Two loose steel roof panels of about 12 kg each meet over the middle of a machine's front bay with a 2 mm gap, and this beam carries the two edges that meet. It runs from front to rear between two cross members of 50.8 mm square tube, 938.8 mm apart face to face, and its top must be level with theirs. Besides the panels, allow 200 N from a hand that leans there while a panel is lifted out; the place is dry and indoors, and 30 beams are needed each year.

Each panel wants a good ledge, or it will slip off when it is put back a little askew. A 50.8 mm wide beam under the gap gives each edge about 20 mm of flat, inside its rounded corners.

I use the same square tube as the cross members, with a 3 mm wall. It is then level at top and bottom, welds on with plain square cuts, and adds no new stock. Length: 938.8 mm.

The beam takes half of each panel, 118 N together, and the hand's 200 N. With all of it at mid-span on free ends, the sag is 318 × 939³ / (48 × 210,000 × 210,000) = 0.12 mm, too little to open the joint. The same size with a 2 mm wall would still sag less than 0.2 mm and keep the ledge and the level top, but it would be new stock for one short beam. A smaller tube would narrow the ledge.

It has no holes, since the panels just lie on it. S235 is welded and painted with the frame.

The model, in FreeCAD:

```python
"""Front roof beam."""

import FreeCAD as App
import Part
from FreeCAD import Vector

FRONT_BAY = (1, 1025)
TUBE, TUBE_WALL, TUBE_R = 50.8, 3, 4.5  # frame
ROOF_BEAM_YS = (TUBE / 2, FRONT_BAY[1] - 10)

long = ROOF_BEAM_YS[1] - ROOF_BEAM_YS[0] - TUBE


def rounded_bar(w, r):
    bar = Part.makeBox(w, long, w, Vector(-w / 2, -long / 2, -w / 2))
    return bar.makeFillet(r, [e for e in bar.Edges if abs(e.Length - long) < 0.001])


tube = rounded_bar(TUBE, TUBE_R).cut(rounded_bar(TUBE - 2 * TUBE_WALL, TUBE_R - TUBE_WALL))

result = tube
Part.show(result)
```
